Half of a toy drive unit's housing, 100,000 a year, closed by three 2.2 mm screws from the other half at (26.4, 56), (6.8, -13.2) and (40.6, -13.2); positions are (y, z) in mm from the front face and front-axle height, x from the middle plane. Inside it meets a 7.0 gear journal at (19.9, -3.8) from x 14.8 outward, a gear at (22.7, 10.5) to be stopped at x 15.1, a motor's end at (30.6, 34.2), x 16.9, with its 2.0 shaft turning on to x 17.5, a cell reaching back to y 43.5 between z -9 and 11, a 1.6 web on the middle plane and, in front, a 1.6 panel with a tongue above and below at y 1.6 to 3.2 and, at x 16.9 to 18.2, a flange slotted at z 12, 27 and 39. Outside, a track moves past at x 21, the chassis' cross axles plug in at (4, 0) and (12, 0), the tail's 4.98 mm pins cross at (50.6, -14) and (58.6, -14), and two upright ones under the torso stand on the middle plane at y 7.2 and 16.8, down from z 64.

Nearly everything this half meets runs along x, so I mould it in ABS with the pull along x: bearing, bosses and cross holes then need no slide. The two upright pins lie on the middle plane, so each half takes half of their holes, again without a slide. Solid, the two bars that carry these holes in from the flank would be 7.8 by 5.2 against walls of 1.6: they would sink and cool slowly. So each has a core from the flank, which draws along x too, 4.6 wide and 2.0 high between z 56.3 and 58.3, from x 20 in to x 4.6; that leaves about 1.6 all round.

The flank is 1.6 thick and ends at x 20, 1 mm inside the track. The back steps out to y 46.4 only where the cell lies.

The journal runs in a 7.15 bore in a thickened boss. A 3.4 mm pillar keeps the gear on its pin, and a ring backs the motor with 0.3 to spare. The cross axles need more depth than the wall has, so their block runs from x 14.8 to 23.9.

The screw bosses have 1.7 pilots. Two of them end in 4.4 spigots that stand 2.0 past the middle and locate the other half. Pegs and grooves at the open front lock the panel as the halves close.

The model, in CadQuery:

```python
"""Left shell."""

import math
import cadquery as cq

PITCH = 8.0
PLATE = 3.2
GAP = 0.2  # between two neighbours
UNIT = PITCH - GAP
SKIN = 1.2  # floor behind a blind hole
LAND = 3.0  # of a deep hole, that has no draft
DRAFT = 0.6
LEAN = math.tan(math.radians(DRAFT))
LEAD_IN = 0.3
HOLE_D = 4.9
COUNTERBORE_D = 5.9
COUNTERBORE = 0.8
HOLE_BOSS_D = 6.8
AXLE_D = 4.75
CROSS_D = AXLE_D - 0.04  # an axle hole grips the tips of the four arms
CROSS_ARM = 1.82
LINK_PITCH = 12.0
SPROCKET_TEETH = 10
SPROCKET_R = LINK_PITCH / 2 / math.sin(math.pi / SPROCKET_TEETH)
PULLEY_LINKS = 12  # links that would close round a pulley
PULLEY_R = LINK_PITCH / 2 / math.sin(math.pi / PULLEY_LINKS)
WHEELBASE = 9 * PITCH
DROP = PULLEY_R - SPROCKET_R  # of the rear axle, so that the lower run lies flat
FRONT_Y = -42.4
REAR_Y = FRONT_Y + math.sqrt(WHEELBASE**2 - DROP**2)
BACK_Y = 15 * PLATE  # a plane of the torso, 12 plates behind this case's front face; like FRONT_Y, REAR_Y and CASE_Y it is in the whole toy's y
CASE_Y = BACK_Y - 12 * PLATE
CASE_W = 40.0
CASE_D = 40.0
CASE_TOP = 60.0
CASE_BOTTOM = -18.4
CASE_STEP = (30.4, 51.0)
CASE_WALL = 1.6
CASE_INNER = CASE_W / 2 - CASE_WALL
BAY_D = 46.4  # depth of the case over the cell's bay, low at its back
BAY_TOP = 14.8
CASE_LUG = (26.4, 56.0)
LUG_RIDGE = (26.0, 57.0, 7.8)  # y, z, diameter
FRONT_SCREW = (6.8, -13.2)
REAR_SCREW = (40.6, FRONT_SCREW[1])
CASE_SCREWS = [CASE_LUG, FRONT_SCREW, REAR_SCREW]
DOWELLED = [CASE_LUG, REAR_SCREW]  # here the left shell's boss ends in a spigot
SPIGOT = (4.4, 2.0)  # diameter, and how far it stands past the middle
SCREW_BOSS = 5.8
CASE_PINS = (7.2, 16.8)
PIN_CORE = (4.6, (56.3, 58.3), 4.6)  # in the bars that carry these pins' holes: width, from and to z, and its inner end's x
SADDLE_TOP = 8 * PITCH
SADDLE_FLOOR = 1.0  # under its two pin holes
ANCHORS = (PITCH / 2, 1.5 * PITCH)  # axle holes for the chassis
TAIL_Z = -14.0
TAIL_PINS = [BAY_D + GAP + (k + 0.5) * PITCH for k in range(2)]  # pin holes for the tail
COVER_EDGE = 3.4  # of the shells, above and below the cover
TONGUE = (1.6, 3.2)  # the cover's tongues, from and to
FLANGE = (16.9, 18.2, 7.0)  # along each side of the cover: from and to x, depth
LOCKS_Z = (12.0, 27.0, 39.0)  # the shells' pegs pass through the flanges here
LOCK = (5.0, 5.0)  # height, depth
SCREW_PILOT = 1.7
WEB = 1.6
MODULE = 0.5
PINION_TEETH = 10
WHEEL_TEETH = 40
OUTPUT_TEETH = 48
SHAFT_D = 2.0
CLUSTER = (3.8, 2.2, 0.3)  # lengths of pinion, wheel and thrust boss
CLUSTER_X = (11.9, 8.6)  # inner ends of the first and the second
OUTPUT_X = (2.0, 6.6, 8.9, 11.7, 14.8)  # stub, hub, teeth, shoulder, journal
OUTPUT_JOURNAL = 7.0
OUTPUT_PLAY = 0.15
MOTOR_BODY = 25.0
MOTOR_BOSS = (6.1, 1.6)
MOTOR_END = (2.3, 0.6)  # lengths of the boss on its end cap, and of the shaft's end beyond that
MOTOR_X = 10.4  # its front face; its end cap stays 1.1 from the other side's first wheel
MOTOR_ROOM = 0.3  # behind it, for the scatter of its length
STAGE = MODULE * (PINION_TEETH + WHEEL_TEETH) / 2
LAST_STAGE = MODULE * (PINION_TEETH + OUTPUT_TEETH) / 2
TRAIN_SPREAD = 18.4  # degrees; the left train leans forward, the right one back


def above(at, distance, angle):
    """The point at that distance above another, turned about it by an angle in degrees."""
    a = math.radians(angle)
    return (at[0] - distance * math.sin(a), at[1] + distance * math.cos(a))


OUTPUT_AT = (REAR_Y - CASE_Y, -DROP)
SECOND_AT = above(OUTPUT_AT, LAST_STAGE, -11)
MOTOR_AT = above(SECOND_AT, 2 * STAGE, -TRAIN_SPREAD)  # the right side's motor


def box(xs, ys, zs):
    size = [span[1] - span[0] for span in (xs, ys, zs)]
    return cq.Workplane("XY", origin=(xs[0], ys[0], zs[0])).box(*size, centered=False)


def drafted(outline, start, end):
    """Runs along x from start to end and thins on its way; outline(plane, inset) draws its section."""
    foot = outline(cq.Workplane("YZ", origin=(start, 0, 0)), 0)
    return outline(foot.workplane(offset=end - start), abs(end - start) * LEAN).loft(ruled=True)


def block(at, size, start, end):
    """A drafted bar along x; its section is size at its start."""
    return drafted(lambda plane, inset: plane.moveTo(*at).rect(size[0] - 2 * inset, size[1] - 2 * inset), start, end)


def rib(ys, zs, end=0.0):
    """Stands on the side wall and thins toward the middle."""
    return block((sum(ys) / 2, sum(zs) / 2), (abs(ys[1] - ys[0]), abs(zs[1] - zs[0])), CASE_INNER, end)


def pillar(at, d, start, end):
    """A drafted round along x; it is d across at its end."""
    length = abs(end - start)
    way = cq.Vector(1 if end > start else -1, 0, 0)
    return cq.Workplane(obj=cq.Solid.makeCone(d / 2 + length * LEAN, d / 2, length, cq.Vector(start, at[0], at[1]), way))


def hole(length=UNIT):
    """A pin hole along z with its two counterbores; the origin is its middle."""
    end, r, wide = length / 2, HOLE_D / 2, COUNTERBORE_D / 2
    mouth = [(r, end - COUNTERBORE), (wide - 0.04, end - COUNTERBORE), (wide, end + 0.2), (0, end + 0.2)]
    profile = [(radius, -height) for radius, height in mouth[::-1]] + mouth
    return cq.Workplane("XZ").polyline(profile).close().revolve(360, (0, 0), (0, 1))


def cross_section(plane, d, arm):
    r, h = d / 2, arm / 2
    tip = math.sqrt(r**2 - h**2)
    return (
        plane.moveTo(tip, -h)
        .threePointArc((r, 0), (tip, h))
        .lineTo(h, h)
        .lineTo(h, tip)
        .threePointArc((0, r), (-h, tip))
        .lineTo(-h, h)
        .lineTo(-tip, h)
        .threePointArc((-r, 0), (-tip, -h))
        .lineTo(-h, -h)
        .lineTo(-h, -tip)
        .threePointArc((0, -r), (h, -tip))
        .lineTo(h, -h)
        .close()
    )


def cross(at, length, d=CROSS_D, flare=0.12):
    """A blind axle hole along x; at is its middle. It grips at its floor, and flares toward its mouth."""
    x, y, z = at
    core = cross_section(cq.Workplane("YZ", origin=(x - length / 2, y, z)), d, CROSS_ARM).extrude(length)
    run = length - LAND
    depth = run + 0.4
    thinner = flare - depth * flare / run
    mouth = cross_section(cq.Workplane("YZ", origin=(x + length / 2, y, z)), d + 2 * flare, CROSS_ARM + 2 * flare)
    mouth = cross_section(mouth.workplane(offset=-depth), d + 2 * thinner, CROSS_ARM + 2 * thinner).loft(ruled=True)
    return core.union(mouth)


def case_outline(plane, inset, front):
    step_y, step_z = CASE_STEP[0] - inset, CASE_STEP[1] - inset
    low, high, back = CASE_BOTTOM + inset, CASE_TOP - inset, BAY_D - inset
    r = 4.0 - inset
    return (
        plane.moveTo(front, low)
        .lineTo(back - r, low)
        .tangentArcPoint((back, low + r), relative=False)
        .lineTo(back, BAY_TOP - inset)
        .lineTo(CASE_D - inset, BAY_TOP - inset)
        .lineTo(CASE_D - inset, step_z)
        .lineTo(step_y, step_z)
        .lineTo(step_y, high - r)
        .tangentArcPoint((step_y - r, high), relative=False)
        .lineTo(front, high)
        .close()
    )


def tail_outline(plane, inset):
    root, tip, r = BAY_D - 4, TAIL_PINS[1], UNIT / 2 - inset
    bend = TAIL_PINS[0] + UNIT / 2 - inset * math.tan(math.pi / 8)  # from here it rises at 45 degrees
    return (
        plane.moveTo(tip, TAIL_Z + r)
        .lineTo(bend, TAIL_Z + r)
        .lineTo(root, TAIL_Z + r + bend - root)
        .lineTo(root, TAIL_Z - r)
        .lineTo(tip, TAIL_Z - r)
        .threePointArc((tip + r, TAIL_Z), (tip, TAIL_Z + r))
        .close()
    )


def anchor_outline(plane, inset):
    return plane.moveTo(sum(ANCHORS) / 2, 0).slot2D(PITCH + UNIT - 2 * inset, UNIT - 2 * inset)


def screw_boss(body, at):
    """Takes the thread. Between the lower ones lies the frame's web."""
    half, face, dowelled = CASE_W / 2, 0 if at == CASE_LUG else WEB / 2, at in DOWELLED
    spigot, past = SPIGOT
    body = body.union(pillar(at, SCREW_BOSS, CASE_INNER, face))
    if dowelled:
        dowel = cq.Workplane("YZ", origin=(-past, *at)).circle(spigot / 2).extrude(past + face)
        body = body.union(dowel.faces("<X").chamfer(LEAD_IN))
    body = body.cut(pillar(at, SCREW_PILOT, -past if dowelled else face, PITCH))
    if at == CASE_LUG:
        body = body.union(pillar(at, HOLE_BOSS_D + 0.2, CASE_INNER, half - PITCH - SKIN))
        body = body.cut(pillar(at, HOLE_D, half, half - PITCH))
        return body.cut(pillar(at, COUNTERBORE_D, half, half - COUNTERBORE))
    return body.cut(pillar(at, 2.8, half, PITCH + SKIN))


def make_left_shell():
    """One half of the case, open to the middle and to the front."""
    half, low, high = CASE_W / 2, CASE_BOTTOM + CASE_WALL, CASE_TOP - CASE_WALL
    body = drafted(lambda plane, inset: case_outline(plane, inset, inset), 0, half)
    body = body.union(pillar(LUG_RIDGE[:2], LUG_RIDGE[2], 0, half))
    body = body.union(drafted(tail_outline, 0, UNIT / 2))  # lug for the tail
    for y in TAIL_PINS:
        body = body.cut(hole().rotate((0, 0, 0), (0, 1, 0), 90).translate((0, y, TAIL_Z)))
    body = body.cut(drafted(lambda plane, inset: case_outline(plane, CASE_WALL + inset, inset - 2), 0, CASE_INNER))

    # the cover lies on the side wall's edge; channels take its tongues, and pegs lock its flange
    body = body.cut(box((0, CASE_W), (-1, CASE_WALL), (CASE_BOTTOM + COVER_EDGE, CASE_TOP - COVER_EDGE)))
    for wall, way in ((CASE_BOTTOM, 1), (CASE_TOP, -1)):
        for ys in ((0.25, TONGUE[0]), (TONGUE[1], TONGUE[1] + 1.4)):
            body = body.union(rib(ys, (wall + way * 0.6, wall + way * COVER_EDGE)))
    for z in LOCKS_Z:
        body = body.union(rib((CASE_WALL + 0.8, LOCK[1]), (z - LOCK[0] / 2, z + LOCK[0] / 2), FLANGE[0] - 0.4))

    # saddle for the torso; its pin holes are blind
    saddle_at = (sum(CASE_PINS) / 2, (CASE_TOP + SADDLE_TOP - 1.1) / 2)
    saddle_size = (CASE_PINS[1] - CASE_PINS[0] + PITCH + 0.8, SADDLE_TOP - CASE_TOP + 0.9)
    body = body.union(block(saddle_at, saddle_size, 0, 4.0))
    for y in CASE_PINS:
        body = body.union(rib((y - 3.9, y + 3.9), (SADDLE_TOP - PITCH - 0.3 - SADDLE_FLOOR, high + 0.6)))
    for y in CASE_PINS:
        body = body.cut(hole().translate((0, y, SADDLE_TOP - PITCH / 2)))
    wide, zs, end = PIN_CORE
    for y in CASE_PINS:  # cores from the flank leave the bars no thicker than the walls
        body = body.cut(block((y, sum(zs) / 2), (wide, zs[1] - zs[0]), half, end))

    # block for the chassis' cross axles
    for end in (3 * PITCH - GAP / 2, 2 * PITCH - SKIN):
        body = body.union(drafted(anchor_outline, CASE_INNER, end))
    for y in ANCHORS:
        body = body.cut(cross((2.5 * PITCH - 0.05, y, 0), PITCH - 0.1))

    for y, z in (FRONT_SCREW, REAR_SCREW):  # webs from the lower screw bosses to the walls
        body = body.union(rib((y - 2.4, y + 2.4), (low - 0.6, z - 1.4), WEB / 2))
    body = body.union(rib((REAR_SCREW[0] + 1.6, BAY_D - 1), (low - 0.2, REAR_SCREW[1] + 2.2), WEB / 2))

    body = body.union(pillar(OUTPUT_AT, OUTPUT_JOURNAL + 3.6, CASE_INNER, OUTPUT_X[4] + 0.2))
    body = body.cut(pillar(OUTPUT_AT, OUTPUT_JOURNAL + OUTPUT_PLAY, OUTPUT_X[4], half))
    body = body.union(pillar(SECOND_AT, 3.4, CASE_INNER, CLUSTER_X[1] + sum(CLUSTER) + 0.2))  # keeps the second gear on its shaft
    behind = MOTOR_BODY + MOTOR_END[0] + MOTOR_ROOM - MOTOR_X  # a ring backs the other side's motor and leaves its shaft free
    body = body.union(pillar(MOTOR_AT, MOTOR_BOSS[0], CASE_INNER, behind))
    body = body.cut(pillar(MOTOR_AT, SHAFT_D + 1.4, behind, CASE_INNER))
    for at in CASE_SCREWS:
        body = screw_boss(body, at)
    return body


result = make_left_shell()
```
